Each of a pallet robot's two lifting bars is a hollow aluminium 6063 cover that needs its rear end closed, 1000 a year. The cover is 161 mm wide and 83 mm high, open below, with a 5 mm top, 4 mm sides and 4 mm outer edges. The piece is welded to this end face, which is the datum, and may reach 75 mm beyond it. When the robot backs under a pallet, it runs in a channel 227.5 mm wide and must find its way in if it arrives up to 35 mm off line. It takes knocks from wooden blocks at creeping speed.

The nose is a tapered, hollow shape that would need several bent and welded plates. At 1000 a year a sand casting gives it in one piece, with a cheap pattern. A356 casts well and welds to the 6063 cover.

At the weld the outside matches the cover's 161 x 83 mm section, so the joint can be ground flush. Over 70 mm it narrows to 87 mm, and its top falls by 13 mm. In a 227.5 mm channel the tip has (227.5 − 87) / 2 = 70 mm to each side, more than the 35 mm asked, and the slanting flanks then steer the bar in. The lower tip also passes under the boards before the full height follows.

Walls of about 5 mm match the cover's top for welding and stand up to knocks. The underside is open, like the cover's, so the core is simple and no water collects.

The part in build123d (millimetres):

```python
"""Rear nose. y runs outward from the weld face; z is the height above the floor with the bar lowered, so the cover's lower edge lies at 324."""

import math
from build123d import *

COVER_DRAFT = 0.6
BAR_W = 161
BAR_LOW = 324
BAR_TOP = 407
BAR_WALL = 5
BAR_R = 4
NOSE_L, NOSE_W, NOSE_DROP, NOTCH_W, NOTCH_L = 70, 87, 13, 44, 40


def lean(height, degrees=COVER_DRAFT):
    return height * math.tan(math.radians(degrees))


def shifted(points, by):
    """An open polyline moved to its right, with mitred corners."""
    ways = [(Vector(b) - Vector(a)).normalized() for a, b in zip(points, points[1:])]
    rights = [Vector(w.Y, -w.X) for w in ways]
    corners = [Vector(p) + (m + n) * (by / (1 + m.dot(n))) for p, m, n in zip(points, rights[:1] + rights, rights + rights[-1:])]
    return [(c.X, c.Y) for c in corners]


def outline(*corners):
    """A closed outline through corners (x, y) or (x, y, radius)."""
    if sum(a[0] * b[1] - a[1] * b[0] for a, b in zip(corners, corners[1:] + corners[:1])) < 0:
        corners = corners[::-1]
    with BuildSketch() as shape:
        Polygon(*[c[:2] for c in corners], align=None)
        for c in corners:
            if len(c) == 3:
                fillet(shape.vertices().sort_by_distance(c[:2])[0], c[2])
    return shape.sketch


def arch(y, half, low, top, r):
    return Plane.XZ.offset(-y) * outline((-half, low), (half, low), (half, top, r), (-half, top, r))


def notch(grow, r):
    line = shifted([(NOTCH_W, NOSE_L + NOTCH_L), (0, NOSE_L - NOTCH_L), (-NOTCH_W, NOSE_L + NOTCH_L)], -grow)
    return outline(line[0], (*line[1], r + grow), line[2])


def nose_body(notched):
    """From its weld face on y = 0 to its tip."""
    with BuildPart() as body:
        loft([arch(0, BAR_W / 2, BAR_LOW, BAR_TOP, BAR_R), arch(NOSE_L, NOSE_W / 2, BAR_LOW + lean(NOSE_L, 1.5), BAR_TOP - NOSE_DROP, BAR_R)], ruled=True)
        if notched:
            extrude(notch(0, 8), amount=BAR_TOP, mode=Mode.SUBTRACT)
    return body.part


def nose_room(notched):
    """The hollow, open underneath."""
    narrow, fall = (BAR_W - NOSE_W) / 2 / NOSE_L, NOSE_DROP / NOSE_L
    with BuildPart() as room:
        loft([arch(y, BAR_W / 2 - BAR_WALL - 0.5 - narrow * y, BAR_LOW - 35 + fall * y, BAR_TOP - BAR_WALL - fall * y, 3) for y in (0, NOSE_L - BAR_WALL)], ruled=True)
        if notched:
            extrude(notch(BAR_WALL, 8), amount=BAR_TOP, mode=Mode.SUBTRACT)
    return room.part


notched = False

with BuildPart() as cap:
    add(nose_body(notched))
    add(nose_room(notched), mode=Mode.SUBTRACT)

result = cap.part
```
